This part closes the front end of a welded carrier chassis and backs a thin sheet panel that holds the battery breaker and a key switch. Sizes are seen from outside, from the floor point below the middle, right positive.

- Behind it end two upright lengthwise walls, 5 mm thick, their inner faces at 83 mm left and right. They end 5 mm behind the panel's back, but for a tab on each that stands out 4 mm further toward the panel, 30 mm high, with its middle at 70 mm height.
- The panel's flat back covers 110 mm each way, from 25 to 163 mm height.
- Panel fixings: an M5 screw at (0, 33), and M4 studs at (-35, 135) and (35, 135) with 12 mm washers.
- Breaker body 38 x 63 mm, 47 mm deep, at (-56, 72). It is fitted from inside.
- Key switch at (-56, 135), its nut 22 mm across corners.
- Load: a person pushing the vehicle by the panel, 250 N.
- 100 a year, dry indoor use.

Walls and panel leave exactly 5 mm between them, so a 5 mm plate fills the gap and lets the thin panel lie flat on steel. It is laser-cut from S235, and its M5 thread for the panel screw is tapped in the flat.

The plate is 200 mm wide and runs from 25 to 160 mm height, inside the panel's flat. Two upright slots, 30.2 x 5.2 mm, take tabs on the ends of the lengthwise walls, so it locates itself for welding.

The breaker window is 43 x 68 mm, which leaves 2.5 mm round the body as it comes in from behind. A 26.2 mm hole clears the key switch's nut. The stud holes are 6.6 mm, round the 5.5 mm weld flanges of the M4 studs. That gives about 0.5 mm of adjustment each way for a welded frame, and the 12 mm washers still cover them.

The part in CadQuery (millimetres):

```python
"""Front wall."""

import cadquery as cq

SKIRT_Z = 25
SKIRT_SCREW_Z = 33
STUD_Y = 35
STUD_Z = 135
SERVICE_HOLE_D = 16.2
BREAKER_AT = (-56, 72)
BREAKER_SIZE = (38, 63, 47)
RELEASE_AT = (-56, 135)  # key switch that opens the brakes
PLATE_T = 5
TAB, TAB_PLAY, TAB_Z = 30, 0.2, 70
WALL_Y = 83
END_HALF, END_TOP = 100, 160
CLEAR = {3: 3.4, 4: 4.5, 5: 5.5, 6: 6.6, 8: 9}
SIDES = (1, -1)

WALL_MID = WALL_Y + PLATE_T / 2
SKIRT_THREADS = ((5, [(0, SKIRT_SCREW_Z)]),)
STUD_PLACES = [(s * STUD_Y, STUD_Z) for s in SIDES]


def rounded_plate(at, size, radius):
    return (
        cq.Workplane("XY")
        .moveTo(*at)
        .rect(*size)
        .extrude(-PLATE_T)
        .edges("|Z")
        .fillet(radius)
    )


def end_wall(window_at, window_size, *patterns):
    """Carries an end panel. Origin: on its outer face, on the floor below its middle; y is up."""
    wall = (
        rounded_plate((0, (SKIRT_Z + END_TOP) / 2), (2 * END_HALF, END_TOP - SKIRT_Z), PLATE_T)
        .cut(rounded_plate(window_at, (window_size[0] + 5, window_size[1] + 5), 3))
        .pushPoints([(s * WALL_MID, TAB_Z) for s in SIDES])
        .rect(PLATE_T + TAB_PLAY, TAB + TAB_PLAY)
        .cutBlind(-PLATE_T)
    )
    # Holes through a plate: (diameter, places).
    for d, places in patterns:
        wall = wall.pushPoints(places).hole(d)
    return wall


result = end_wall(BREAKER_AT, BREAKER_SIZE, (SERVICE_HOLE_D + 10, [RELEASE_AT]), (CLEAR[6], STUD_PLACES), *SKIRT_THREADS)
```
